- Job: the second left and right legs of a toy spider, which rock together as a see-saw for show. They carry no weight.
- Datum: on the pivot pin's axis, at the middle of this pair's hub; x sideways, y toward the tail, z up. The floor is at z = -22.
- Pivot: 1.5 mm steel pin along y.
- Drive: an eccentric 4.2 mm across and 2 mm wide, centred at y = 0, with 0.9 mm throw. It turns about a line along y at z = -10, 7.4 times a second. The part is lowered over it.
- Neighbours: similar pairs every 3.6 mm along the pin, rocking in opposite phase. The one in front runs straight out to x = 9.5, then turns forward.
- Body opening: x = 11 to 14, from z = -11.2 to -0.4.
- Styling points, left side: knee (31.6, -10.5, 13.3), ankle (50.6, -14.7, -2.2), tip (77.6, -23.7, -8.8).
- The feet must clear the floor while rocking. A child will bend them down to it.
- 200,000 a year.

Both legs and the hub are one moulding, so the legs balance on the pin and the cam only has to swing them. PP is stiff enough not to sag toward the floor, yet bends under a hand without snapping.

The hub has a 1.6 mm bore with 1.3 mm of wall. It is 3.5 mm wide at most, which leaves 0.1 mm to each neighbour. Below it a fork with a 4.4 mm slot takes the eccentric with 0.2 mm of play. The slot's mouth flares to 6.2 mm, so the fork finds the cam when it is lowered blind.

A throw of 0.9 mm at 10 mm rocks the pair 5.2° each way. The lowest part of the foot then stays about 4.8 mm above the floor. Play can add 0.1 mm in the slot, 0.1 mm in the camshaft's bearings and 0.05 mm on the pin. That makes 1.15 mm at 10 mm, or 6.6°, and still leaves about 3 mm under the foot.

The leg's root is 3.1 mm wide. The thigh runs nearly straight out to x = 12.6 and only then turns forward, clear of the leg in front. Knee and ankle are shapes, not joints.

The part in build123d (millimetres):

```python
"""Leg pair 2."""

import math
from build123d import *

DRAFT = 0.7
LEG_PIN_Z = 22
LEG_BORE = 1.6
HUB_PITCH = 3.6
HUB_WIDTH = 3.5
HUBS = [-8.4 + k * HUB_PITCH for k in range(4)]
BAR_Z, HIP_X, HIP_Z = 13.5, 9.5, 13.8
BAR_SIZE, PRONG, PRONG_DROP, PRONG_FLARE = (3.1, 3.7), 3, 4.4, 0.9  # the leg's root, and the fork that it grows from
LEGS = [  # knee, ankle and tip of each pair
    ((29.8, -25, 33), (43.8, -33, 17.3), (67.8, -47, 11.3)),
    ((31.6, -15.3, 35.3), (50.6, -19.5, 19.8), (77.6, -28.5, 13.2)),
    ((34.3, 4.7, 34.6), (50.7, 10, 18.1), (79.6, 15.7, 13)),
    ((28.6, 17.2, 35.6), (43, 27, 19), (67.2, 46, 14.4))]
THIGH = [(0, 0, 0, 3.8, 3.2), (0.14, 0.09, 0.1, 4.3, 3.4), (0.35, 0.3, 0.37, 5.4, 3.9), (0.55, 0.52, 0.61, 6.7, 4.5),
         (0.74, 0.73, 0.84, 7.6, 5), (0.87, 0.87, 0.95, 7.7, 5.2), (1, 1, 1, 7.6, 5.3)]
SHIN = [(0.17, 0.17, 0.1, 8.4, 5.2), (0.35, 0.35, 0.27, 8.3, 4.9), (0.6, 0.6, 0.55, 7.4, 4.5), (0.82, 0.82, 0.8, 6.3, 4),
        (0.92, 0.92, 0.91, 5.9, 4), (0.97, 0.97, 0.97, 5.5, 3.9), (1, 1, 1, 4.7, 3.4)]
FOOT = [(0, 0, 0, 4.3, 3), (0.07, 0.07, 0.31, 4.1, 3), (0.16, 0.16, 0.6, 3.7, 3), (0.3, 0.3, 0.89, 3.2, 2.9), (0.5, 0.5, 1.11, 2.6, 2.6),
        (0.72, 0.72, 1.15, 2.3, 2.3), (0.9, 0.9, 1.07, 1.9, 1.9), (0.98, 0.98, 1.01, 1.5, 1.5), (1.01, 1.01, 0.99, 0.8, 0.8)]
SECOND_THIGH = [THIGH[0], (0.14, 0.03, 0.1, 4.3, 3.3), (0.35, 0.26, 0.37, 5.4, 3.9), *THIGH[3:]]  # turns forward later, clear of the front leg's hip
REAR_THIGH = [*THIGH[:2], (0.35, 0.3, 0.36, 6, 3.9), (0.54, 0.52, 0.58, 8.3, 4.5), (0.72, 0.73, 0.81, 9.4, 5), (0.83, 0.85, 0.91, 9.2, 5.2), (0.92, 0.93, 0.97, 8.4, 5.3), (1, 1, 0.99, 7.9, 5.3)]
REAR_SHIN = [(0.11, 0.11, 0.05, 8.4, 5.3), (0.22, 0.22, 0.12, 8.9, 5.2), (0.35, 0.35, 0.23, 9, 5), (0.59, 0.59, 0.51, 8, 4.6), (0.82, 0.82, 0.8, 6.4, 4), *SHIN[-3:]]
REAR_FOOT = [(0, 0, 0, 4.3, 3), (0.07, 0.07, 0.36, 4.2, 3), (0.16, 0.16, 0.72, 3.9, 3.1), (0.3, 0.3, 1.12, 3.6, 3.1), (0.48, 0.48, 1.41, 3.2, 2.9), (0.66, 0.66, 1.48, 2.9, 2.7),
             (0.81, 0.81, 1.37, 2.6, 2.3), (0.92, 0.92, 1.19, 2.2, 1.9), (0.98, 0.98, 1.04, 1.7, 1.5), (1.01, 1.01, 0.97, 0.8, 0.7)]
LEG_FORMS = [(THIGH, SHIN, FOOT), (SECOND_THIGH, SHIN, FOOT), (THIGH, SHIN, FOOT), (REAR_THIGH, REAR_SHIN, REAR_FOOT)]
KNUCKLE, KNUCKLE_PROUD = (5.6, 3.3), 0.45  # the knob on each ankle: length and thickness
CAM_D = 4.2
CAM_PLAY = 0.2
LEAD_IN = 0.2


def slab(x0, x1, y0, y1, z0, z1, draft=DRAFT):
    """A block with its sizes at z0, whose sides lean in toward z1."""
    lean, up = abs(z1 - z0) * math.tan(math.radians(draft)), z1 > z0
    plane = Plane((x0, y1 if up else y0, z0), (1, 0, 0), (0, -1 if up else 1, 0))
    return Solid.make_wedge(x1 - x0, abs(z1 - z0), y1 - y0, lean, lean, x1 - x0 - lean, y1 - y0 - lean, plane)


def both_sides(shape):
    return [shape, shape.mirror(Plane.YZ)]


def oval(plane, wide, high, full=2):
    ways = [(math.sin(k * math.pi / 8), -math.cos(k * math.pi / 8)) for k in range(16)]
    points = [plane.from_local_coords(Vector(wide * u, high * v) / 2 / (abs(u) ** full + abs(v) ** full) ** (1 / full)) for u, v in ways]
    return Wire([Edge.make_spline(points, periodic=True, parameters=list(range(17)))])


def bore(d, z0, z1, lead=0.15):
    """A hole along z with a lead-in at z0."""
    step = math.copysign(lead, z1 - z0)
    return Solid.revolve(Face(Wire.make_polygon([(0, 0, z0), (d / 2 + lead, 0, z0), (d / 2, 0, z0 + step), (d / 2, 0, z1), (0, 0, z1)])), 360, Axis.Z)


def pin_hole(d, y0, y1, z=0):
    """A hole for the leg pin, with a lead-in at its front."""
    return Plane((0, 0, z), (1, 0, 0), (0, 1, 0)) * bore(d, y0, y1, LEAD_IN)


def leg_sections(pair):
    """Thigh with shin, and foot, of the pair's left leg: x, y, z, width and height, measured from the pin's middle in the hub."""
    hip, knee, ankle, tip = (Vector(p) - Vector(0, HUBS[pair], LEG_PIN_Z) for p in ((HIP_X, HUBS[pair], HIP_Z), *LEGS[pair]))

    def between(start, end, rows):
        way = end - start
        skew = lambda share: math.hypot(1, way.Y / way.X * (min(3 * share, 1) if start is hip else 1))
        return [(start.X + way.X * x, start.Y + way.Y * y, start.Z + way.Z * z, wide * skew(x), high) for x, y, z, high, wide in rows]

    bar = [(x, 0, BAR_Z - LEG_PIN_Z, *BAR_SIZE) for x in (2.8, 4.6, 6.3)]
    thigh, shin, foot = LEG_FORMS[pair]
    return bar + between(hip, knee, thigh) + between(knee, ankle, shin), between(ankle, tip, foot)


def knuckle(pair):
    """The knob that lies on the lower end of the left shin."""
    upper, _, lower = (Vector(x, y, z + high / 2) for x, y, z, _, high in leg_sections(pair)[0][-4:-1])
    along, half, r = (lower - upper).normalized(), KNUCKLE[0] / 2, KNUCKLE[1] / 2
    with BuildPart() as knob:
        with BuildSketch(Plane.XZ):
            Ellipse(half, r)
            split(bisect_by=Plane.XZ, keep=Keep.TOP)
        revolve(axis=Axis.X)
    return Plane(upper * 0.3 + lower * 0.7, along, along.cross(Vector(0, 0, 1)).cross(along)).offset(KNUCKLE_PROUD - r) * knob.part


pair = 1

bar, slot, half = BAR_Z - LEG_PIN_Z, CAM_D + CAM_PLAY, HUB_WIDTH / 2
flank, foot = slot / 2 + PRONG, bar - PRONG_DROP
with BuildPart() as leg:
    for rows in leg_sections(pair):
        add(Solid.make_loft([oval(Plane((x, y, z), (0, 1, 0), (1, 0, 0)), wide, high, 2.3) for x, y, z, wide, high in rows]))
    add(knuckle(pair))
with BuildPart() as legs:
    with BuildSketch(Plane.XZ):  # hub, with a fork whose flared mouth finds the cam
        side = [(flank - 0.2, foot), (flank, bar), (flank - 0.2, bar + 2.4), (1.9, 0.7)]
        Polygon(*side, *((-x, z) for x, z in side[::-1]), align=None)
        Circle(2.1)
        with Locations((0, foot)):
            SlotCenterToCenter(2 * (PRONG_DROP - 0.2), slot, rotation=90, mode=Mode.SUBTRACT)
            Trapezoid(slot + 2 * PRONG_FLARE, 2, 50, align=(Align.CENTER, Align.MIN), mode=Mode.SUBTRACT)
    extrude(amount=half + 1, both=True)
    add(slab(-6, 6, -half, half, bar, 3, 0.5).fuse(slab(-6, 6, -half, half, bar, foot - 1, 0.5)), mode=Mode.INTERSECT)
    add(pin_hole(LEG_BORE, -half, half), mode=Mode.SUBTRACT)
    add(both_sides(leg.part))

result = legs.part
```
